Four short pedestals carry the roller deck of a driverless load carrier. The part wanted is the top of one pedestal, where the deck is bolted on and can be lifted off again.

Datum: the pedestal's vertical axis, x across the vehicle, y along it.

- Above: a box beam 100 wide in y that runs along x, with a 12 mm plate welded under it. That plate may project past the beam and match this part.
- Below, welded to it: a 10 mm web across the vehicle, 82 wide at its top, and a 10 mm rib along y that reaches 62 each way.
- Load: 12 kN down, and 8 kN along the vehicle when a load hits the deck's end stop.
- Bolts must be reached from above with a socket, beside the beam.
- Production: 120 a year.

The deck has to come off from above, without a second spanner on a nut below. The head is therefore a tapped plate: 12 mm S235, laser cut, welded on and powder coated with the pedestal. Its threads and top face are masked from the powder, and so is the beam's plate where it is clamped, under the bolt heads too: the bolts grip only 12 mm, and a coat that creeps there would let their preload go.

It is 90 x 184, long in y so that it projects 42 past each side of the beam. Four M12 threads sit at ±26 and ±76. The outer figure puts each bolt 26 from the beam's side, which leaves room for a socket. The inner one leaves 19 from each bolt's centre to the plate's edge.

The thickness gives one diameter of thread. At 30 kN of preload each and a friction of 0.15, four bolts hold 18 kN sideways against the 8 asked, so the joint doesn't rely on bolts bearing in their holes. The downward load goes straight into the web and rib. The corners are rounded to 6.

The part in FreeCAD (millimetres):

```python
"""Mount head."""

import FreeCAD as App
import Part
from FreeCAD import Vector


def grid(a, b, about=(0, 0)):
    """The four corners of a rectangle, a and b to each side of a point."""
    return [(about[0] + i * a, about[1] + j * b) for i in (-1, 1) for j in (-1, 1)]


MOUNT_T = 12
PAD_W = 90
PAD_L = 184
PAD_BOLTS = grid(26, 76)


def holes(spots, d, reach=25):
    """Holes that reach so far to both sides of the XY plane. A hole at a thread's own diameter is tapped."""
    return [Part.makeCylinder(d / 2, 2 * reach, Vector(x, y, -reach)) for x, y in spots]


def slab(width, height, t, radius):
    """A rectangle with round corners, t thick from the XY plane."""
    box = Part.makeBox(width, height, t, Vector(-width / 2, -height / 2, 0))
    corners = [e for e in box.Edges if abs(e.CenterOfMass.z - t / 2) < 1e-6]
    return box.makeFillet(radius, corners)


head = slab(PAD_W, PAD_L, MOUNT_T, 6)
head = head.cut(holes(PAD_BOLTS, 12))

result = head
Part.show(result)
```
